In a prosthetic hand, one end of the little finger's 3 mm axle lies in a groove across a chassis post. This part shuts the groove.
- Datum: the post's flat top and the axle's line. The groove is 3 mm deep, so the axle lies level with the top. Its end stops at the post's middle.
- The post has M2 threads, 5 mm deep, 5.4 mm either side of the axle.
- On the thumb side the finger's hub turns 3.93 mm from the post's middle.
- On that side the part also covers the end of the finger's drive, to at least 10 mm from the middle and between 8 and 11 mm below the axle. The drive stands 7.5 mm above the post's top, and its link swings out to 8 mm.
- In front of the drive, the shut finger comes down to 6.6 mm below the axle.
- A pull on the finger lifts the axle's end with up to 125 N.
- It is touched through a glove.

Quantity: 100 a year.

Because the axle lies level with the post, the cap needs no groove of its own: a flat underside holds it. The 125 N go into two M2 screws, so 6061 aluminium is ample. It is milled, with a ball mill for the rounded back.

The body is 21.5 mm long and 7.4 mm wide, which leaves 0.23 mm to the finger's hub. At 7.8 mm only 0.03 mm would be left, while the 2.2 mm holes let the cap shift 0.1 mm on its screws, so it could rub and drag on the finger. The body is 9.1 mm high at the wrist end, 9.5 mm where the toe crosses it, and falls toward the fingertip, where it ends in a dome. The screw heads sink into 4.2 mm seats, over 4.9 and 3.8 mm of metal, so no head stands out under the glove. The toe does, by 0.4 to 0.6 mm. Sharp edges would wear the glove, so the toe's outer edges and the rim of the wrist end are rounded to 0.3 mm, and the body runs 0.5 mm past the toe to leave room for that. The edges of the toe's underside are only deburred: they face the drive, 0.7 mm away, where the glove doesn't reach.

A toe reaches 12 mm from the middle, over the end of the drive. It is 1.3 mm thick, and its underside stays 0.7 mm above the drive and 0.2 mm above the drive's link. Its upper edge runs level, 8 mm below the axle, as far as 11 mm from the middle, and the shut finger clears it by 1.4 mm. An edge that slopes away would give the finger more room, but with a slope that puts it 8.7 mm below the axle at 10 mm from the middle, 0.7 mm of the drive's end would lie bare.

The part in FreeCAD (millimetres):

```python
"""Little cap. The post's middle is x = 0, the axle's line z = 0 and the post's top y = 2.5; -y points away from the post, x to the thumb, z to the fingertip."""

import math
import FreeCAD as App
import Part
from FreeCAD import Vector

KNUCKLE_Y = 4
AXLE_D = 3
SPLIT_Y = KNUCKLE_Y - AXLE_D / 2
POST_TOP, CAP_SCREW_SPAN, CAP_SEATS = 10, 5.4, (-2.4, -1.3)
CAP_HALF = 3.7  # keeps off the finger's hub when the cap shifts on its screws
CAP_HEIGHTS = [(-13, -6.6), (-6, -6.2), (0, -5.2), (POST_TOP, -3.6)]
TOE_LOW, TOE_REACH, TOE_HEIGHT = -11, 12, 3  # the toe lies over the finger's drive
TOE_CORNER = 1
WRIST_END = -11.5  # past the toe, which leaves room for the round of the rim
EDGE_ROUND = 0.3  # spares the glove
TOE_BACK = -5.7
TOE_FRONT = -7
Y = Vector(0, 1, 0)


def section(z, half, y, top, n=4.5):
    """The outline across a loft at z, from y up to a flat top. n: 2 an ellipse, 3 full, 6 nearly square."""
    high = y - top
    fine = []
    for k in range(401):
        t = k * math.pi / 400
        rise = abs(math.sin(t)) ** (2 / n) if 0 < k < 400 else 0
        fine.append(Vector(half * math.copysign(abs(math.cos(t)) ** (2 / n), math.cos(t)), top + high * rise, z))
    run = [0.0]
    for a, b in zip(fine, fine[1:]):
        run.append(run[-1] + (b - a).Length)
    points = [fine[0]]
    for k in range(1, 16):
        s = run[-1] * k / 16
        i = sum(r <= s for r in run) - 1
        points.append(fine[i] + (fine[i + 1] - fine[i]) * ((s - run[i]) / (run[i + 1] - run[i])))
    points.append(fine[-1])
    way = Vector(0, math.copysign(run[-1] / 16, high), 0)
    curve = Part.BSplineCurve()
    curve.interpolate(Points=points, Parameters=[float(k) for k in range(17)], InitialTangent=way, FinalTangent=way * -1)
    return Part.Wire([curve.toShape(), Part.makeLine(points[-1], points[0])])


def closing(row, depth):
    """Rows that close a loft's end over depth with a dome."""
    z, half, y = row
    out = []
    for f in (1, 0.99, 0.97, 0.93, 0.87, 0.8, 0.7, 0.6, 0.5, 0.4, 0.3, 0.2, 0.12):
        back = depth * (1 - math.sqrt(1 - f * f))
        out.append((z - back, half * f, SPLIT_Y + (y - SPLIT_Y) * f))
    return out


def even(rows, count=22):
    """Rows at even steps, on curves through the given ones that never overshoot them."""
    steps = [math.hypot(b[0] - a[0], max(abs(v - u) for u, v in zip(a[1:], b[1:]))) for a, b in zip(rows, rows[1:])]
    rates = [[(v - u) / h for u, v in zip(a, b)] for a, b, h in zip(rows, rows[1:], steps)]
    slopes = [rates[0], *([2 * p * q / (p + q) if p * q > 0 else 0 for p, q in zip(a, b)] for a, b in zip(rates, rates[1:])), rates[-1]]
    out = []
    for i in range(count):
        s, k = i * sum(steps) / (count - 1), 0
        while k < len(steps) - 1 and s > steps[k]:
            s, k = s - steps[k], k + 1
        t, h = s / steps[k], steps[k]
        out.append([(1 + 2 * t) * (1 - t) ** 2 * a + t * (1 - t) ** 2 * h * p + t * t * (3 - 2 * t) * b + t * t * (t - 1) * h * q
                    for a, b, p, q in zip(rows[k], rows[k + 1], slopes[k], slopes[k + 1])])
    return out


def body(sections):
    """A smooth solid through sections."""
    return Part.makeLoft(sections, True, False, False, 8)


def cap_skin(half, start):
    rows = [(z, half, y) for z, y in [(start, CAP_HEIGHTS[0][1]), *CAP_HEIGHTS[1:]]]
    return body([section(z, w, y, SPLIT_Y) for z, w, y in even(rows[:-1] + closing(rows[-1], 4.5))])


def rounded_end(half):
    """The body's wrist end with its rounded rim, and the z where the rest of the body starts."""
    rows = []
    for angle in range(90, 0, -15):
        inset = EDGE_ROUND * (1 - math.cos(math.radians(angle)))
        rise = EDGE_ROUND * (1 - math.sin(math.radians(angle)))
        rows.append((WRIST_END + rise, half - inset, CAP_HEIGHTS[0][1] + inset, SPLIT_Y - inset))
    return body([section(*row) for row in rows]), rows[-1][0]


def toed_cap_skin():
    half = CAP_HALF - 0.01  # the block under the toe stands a hair outside the body, so that their faces don't coincide
    end, start = rounded_end(half)
    bar = Part.makeBox(TOE_REACH, TOE_BACK - TOE_FRONT, TOE_HEIGHT, Vector(0, TOE_FRONT, TOE_LOW))
    bar = bar.makeFillet(TOE_CORNER, [e for e in bar.Edges if e.BoundBox.YLength > 1])
    bar = bar.makeFillet(EDGE_ROUND, [e for e in bar.Edges if abs(e.CenterOfMass.y - TOE_FRONT) < 1e-4])
    block = Part.makeBox(CAP_HALF - 2, SPLIT_Y - 0.5 - TOE_BACK, TOE_HEIGHT, Vector(2, TOE_BACK, TOE_LOW))
    bar = bar.fuse(block).removeSplitter()
    return cap_skin(half, start).fuse(end).fuse(bar).removeSplitter()


skin = toed_cap_skin()

cap = skin
for z, seat in zip((-CAP_SCREW_SPAN, CAP_SCREW_SPAN), CAP_SEATS):
    cap = cap.cut(Part.makeCylinder(4.2 / 2, seat + 7, Vector(0, -7, z), Y))
    cap = cap.cut(Part.makeCylinder(2.2 / 2, SPLIT_Y - seat + 1, Vector(0, seat, z), Y))

result = cap
Part.show(result)
```
